- Safety catch on a rope drum: it swings out and stops the drum if the main spring breaks.
- Datum: drum axis.
- Pivot: a 6 mm shoulder screw at radius 55, with room for 6.8 mm of thickness under its head.
- Inside it: a round spring case, radius 45, that must not be touched.
- Outside it: fixed teeth every 45 degrees, inner faces at radius 68, wall behind them at 72.3.
- Held in by a 3 mm pin, pressed into the pawl 8 mm from the pivot.
- Pushed out by a coil spring, 4 mm across, that bears on the spring case and is 13.2 mm long when the pawl is in. It gives 8.7 N.
- Load: 4.2 kg on a rope at radius 65, caught after a fall of about 50 mm.
- Greased, indoors; it may never move in years. One per product, 150 a year.

The shape is flat, so it is cut by laser from C45 plate. The holes are drilled and reamed afterwards in a jig, because a cut edge is too rough for a pivot. At 6 mm thick it turns freely under the screw's head.

A 7 mm hub radius leaves 4 mm round the pivot's hole. The straight side stands 1.2 mm off the spring case. The tip lies about 32 mm from the pivot. Held in, it runs at radius 65.3, clear of the teeth. A swing of 16 degrees takes it to about 72, so it overlaps a tooth by 4 mm.

The coil spring sits in a blind hole, 4.2 mm across and 12 deep, in the straight side. Its lever is 14 mm, so it turns the pawl with 8.7 N x 14 mm = 122 N mm. The hole leaves only 0.9 mm of plate on either side.

Holding the arm takes 41 N x 65 / 70 = 38 N at the tip. The shock of the catch is to be tested.

The part in OpenSCAD (millimetres):

```openscad
// Pawl. About its pivot; its straight side, toward -x, faces the spring case.

$fn = 96;
eps = 0.01;

PRESS = 0.02;
DRILL_POINT = tan(31);  // height of a 118 degree point over its radius
CAN_ID = 88;
CAN_T = 1;
PIVOT_R = 55;
PIVOT_D = 6;
PAWL_T = 6;
PAWL_HUB_R = 7;
PAWL_HEEL = -26.5;
PAWL_TIP = [10.5, -30];
PAWL_GAP = 1.2;
PAWL_PIN_AT = [-4, -7];
PAWL_PIN_D = 3;
PAWL_SPRING_D = 4;
PAWL_SPRING_HOLE = 12;
PAWL_LEAN = acos((CAN_ID / 2 + CAN_T + PAWL_GAP + PAWL_HUB_R) / PIVOT_R);  // its straight side faces the spring case
PAWL_SPRING_AT = [-PIVOT_R * sin(PAWL_LEAN), PAWL_T / 2];  // square to the case's wall

function unit(v) = v / norm(v);

// Centre of the arc of radius r that rounds corner p between its neighbours a and b.
function arc_centre(p, a, b, r) =
    let (u = unit(a - p), v = unit(b - p))
    p + unit(u + v) * r / (norm(u - v) / 2);

// A blind hole down from z = 0 with its drill point.
module drilled(d, depth) {
    rotate_extrude()
        polygon([
            [0, eps],
            [d / 2, eps],
            [d / 2, -depth],
            [0, -depth - d / 2 * DRILL_POINT]
        ]);
}

// Heel, tip, and the corner in which the hub is rounded.
module pawl_outline() {
    r = PAWL_HUB_R;
    way = atan2(PAWL_TIP[1], PAWL_TIP[0]) + acos(r / norm(PAWL_TIP));  // normal of the back, which touches the hub
    heel = [-r, PAWL_HEEL];
    top = [-r, r * (1 + cos(way)) / sin(way)];
    hull() {
        translate(arc_centre(heel, top, PAWL_TIP, 2)) circle(2);
        translate(arc_centre(PAWL_TIP, heel, top, 1)) circle(1);
        circle(r);
    }
}

module pawl() {
    difference() {
        linear_extrude(PAWL_T) pawl_outline();
        translate([0, 0, -eps])
            cylinder(d = PIVOT_D + PRESS, h = PAWL_T + 2 * eps);
        translate([PAWL_PIN_AT[0], PAWL_PIN_AT[1], -eps])
            cylinder(d = PAWL_PIN_D - PRESS, h = PAWL_T + 2 * eps);
        translate([-PAWL_HUB_R, PAWL_SPRING_AT[0], PAWL_SPRING_AT[1]])
            rotate([0, -90, 0])
                drilled(PAWL_SPRING_D + 0.2, PAWL_SPRING_HOLE);
    }
}

pawl();
```
